On a robot carriage, a gear drive stands on a sliding plate that has to be set finely against a rack. I need the fixed piece that pushes it there and backs it up.

Datum: the carriage's top face and the sliding plate's rear edge when in mesh. That edge is straight, 260 long and 20 high. For service the plate slides back 9 toward your part. The gear teeth push it the same way with up to 4.6 kN at peak thrust; clamping screws normally hold this, but your part should hold it alone. The plate must also be squared to the rack, so its two sides need separate setting.

An energy chain runs 110 behind the edge, and nothing may reach it. The carriage is a 31 thick steel plate that can be tapped. One a track, 40 a year.

Setting each side separately calls for two screws well apart, so the block is a bar 170 long with two M10 threads 130 apart. Each bolt moves its side 1.5 mm a turn, and a lock nut holds the setting. The threads are 14 above the carriage, so the bolts meet the plate's 20 high edge squarely.

The block stands 12 behind the edge. When the plate slides back 9, 3 are left. With 60 mm bolts the heads end about 66 behind the edge, well short of the chain.

Two M12 screws hold it down through plain holes. At 40 kN of preload each and a friction of 0.12 they resist 9.6 kN, twice the 4.6 that may come.

A 30 × 30 section gives the M10 bolts three diameters of thread. S235 square bar, sawn, drilled, tapped and painted, is all it needs. Its underside, the carriage beneath it and the seats of the M12 heads stay bare, since paint creeps under load and the screws would lose preload.

CAD program (CadQuery, mm):

```python
"""Push block. It stands on the carriage's top face at z = 0; the sliding plate lies toward +x, its rear edge at x = 27 when in mesh."""

import cadquery as cq

CLEAR = {5: 5.5, 6: 6.6, 8: 9, 10: 11, 12: 13.5, 16: 18, 20: 22, 24: 26}
PUSH = (30, 170, 30)
PUSH_HOLES = [(0, -25), (0, 25)]
PUSH_YS = (-65, 65)
PUSH_Z = 14


def holes(plane, offset, points, d, depth):
    return cq.Workplane(plane).workplane(offset=offset).pushPoints(points).circle(d / 2).extrude(-depth)


result = (
    cq.Workplane("XY")
    .box(*PUSH, centered=(True, True, False))
    .cut(holes("XY", PUSH[2], PUSH_HOLES, CLEAR[12], PUSH[2]))
    .cut(holes("YZ", PUSH[0] / 2, [(y, PUSH_Z) for y in PUSH_YS], 10, PUSH[0]))
)
```
